The small driving gear of a hand-cranked noodle machine sits on the crank shaft just outside the frame.

- Meshes with a 50-tooth wheel: module 2.5, 20 degrees, no profile shift, 78.25 mm centres.
- Reduction between 4:1 and 4.5:1.
- Axial datum: the outer face of the shaft's bush. The wheel's teeth lie from 8 to 20 mm outward of it. The frame's face is 0.5 mm inward.
- The gear must also locate the shaft, by running against the bush with 0.3 mm play.
- Shaft: 13.94 mm across, with a 4 mm cross hole 5 mm from the datum.
- The wheel is 130 mm across. Anything that stands out further than 13 mm from the shaft's axis must pass between it and the frame.
- Torque: 6 N m in use, 24 N m in a jam, both ways.
- Flour dust and a little oil. Yearly need: 20,000.

Twelve teeth give 4.17:1. So few teeth would be undercut, so I shift the profile by 0.3 module, which also fits the 78.25 mm centres. At 12 mm width a jam's 1,600 N puts about 180 MPa on a tooth.

At 20,000 a year, sintered steel gives teeth, hub and bore in one stroke. The hub is 22 mm across, smaller than the 25 mm root circle, so it is one simple step for the press. It is 7.7 mm long and ends 0.3 mm from the bush, where it serves as the shaft's shoulder.

Cross holes can't be pressed, so they are drilled afterwards. A 4 mm hole lines up with the shaft's and takes a pin that carries the torque. At right angles to it is an M4 thread for a screw that presses on the shaft and takes up the play in the bore. It sits 3.8 mm from the datum, so that a 7 mm socket head passes between frame and wheel.

The model, in FreeCAD:

```python
"""Pinion.

z points outward from the frame; z = 0 is the inner face of the teeth, 8 mm outward of the bush's outer face.
Names that end in _X are distances from the middle of the machine, where that bush face is at 93.
"""

import FreeCAD as App
import Part
from FreeCAD import Vector
from math import acos, cos, pi, radians, sin, tan


def polar(length, angle):
    return Vector(length * cos(angle), length * sin(angle), 0)


PRESSURE_ANGLE, ROOT_FILLET = radians(20), 0.35  # the fillet is in modules
PINION = 2.5, 12, 0.3, 1, 0.2
GEAR_X, GEAR_W = 101, 12
PINION_HUB_D = 22
END_PLAY = 0.3
SCREW_D = 4
CRANK_SHAFT_D = 14
CRANK_BUSH_L = 10
CRANK_BUSH_X = 83
PINION_PIN_D = 4
PINION_PIN_X = 98
PINION_SCREW_X = 96.8
CRANK_SHOULDER = CRANK_BUSH_X + CRANK_BUSH_L + END_PLAY


def gear(module, teeth, shift, addendum, backlash, width):
    """Involute teeth, one of them on +x."""
    pitch_r = module * teeth / 2
    base, tip, root = pitch_r * cos(PRESSURE_ANGLE), pitch_r + module * (shift + addendum), pitch_r + module * (shift - addendum - 0.25)
    half = (pi / 2 - 2 * shift * tan(PRESSURE_ANGLE) + backlash / module) / teeth - tan(PRESSURE_ANGLE) + PRESSURE_ANGLE
    radii = [max(base, root) + (tip + 0.1 - max(base, root)) * (k / 4) ** 2 for k in range(5)]
    flank = [polar(r, half + tan(acos(base / r)) - acos(base / r)) for r in radii]
    mirrored = [Vector(p.x, -p.y, 0) for p in flank]
    foot, mirrored_foot = polar(root, half), polar(root, -half)
    outer = Vector(tip + module, 0, 0)
    outline = [
        Part.LineSegment(foot, flank[0]),
        Part.Arc(flank[0], flank[1], flank[2]),
        Part.Arc(flank[2], flank[3], flank[4]),
        Part.LineSegment(flank[4], outer),
        Part.LineSegment(outer, mirrored[4]),
        Part.Arc(mirrored[4], mirrored[3], mirrored[2]),
        Part.Arc(mirrored[2], mirrored[1], mirrored[0]),
        Part.LineSegment(mirrored[0], mirrored_foot),
        Part.LineSegment(mirrored_foot, foot),
    ]
    gap = Part.Face(Part.Wire([g.toShape() for g in outline])).extrude(Vector(0, 0, width))
    uprights = [e for e in gap.Edges if e.BoundBox.ZLength > width / 2]
    root_edges = sorted(uprights, key=lambda e: e.CenterOfMass.x)[:2]
    gap = gap.makeFillet(ROOT_FILLET * module, root_edges)

    axis = Vector(0, 0, 1)
    gaps = [gap.rotated(Vector(), axis, (k + 0.5) * 360 / teeth) for k in range(teeth)]
    # turned so that the seam of the cylinder falls in a gap
    blank = Part.makeCylinder(tip, width).rotated(Vector(), axis, 180 / teeth)
    return blank.cut(gaps)


hub_l = GEAR_X - CRANK_SHOULDER
hub = Part.makeCylinder(PINION_HUB_D / 2, hub_l, Vector(0, 0, -hub_l))
bore = Part.makeCylinder(CRANK_SHAFT_D / 2, hub_l + GEAR_W, Vector(0, 0, -hub_l))
pin_hole = Part.makeCylinder(
    PINION_PIN_D / 2,
    2 * PINION_HUB_D,
    Vector(-PINION_HUB_D, 0, PINION_PIN_X - GEAR_X),
    Vector(1, 0, 0),
)
# the screw goes through the +y wall only
screw_hole = Part.makeCylinder(
    SCREW_D / 2,
    PINION_HUB_D,
    Vector(0, 0, PINION_SCREW_X - GEAR_X),
    Vector(0, 1, 0),
)

result = gear(*PINION, GEAR_W).fuse(hub).cut(bore).cut(pin_hole).cut(screw_hole)
Part.show(result)
```
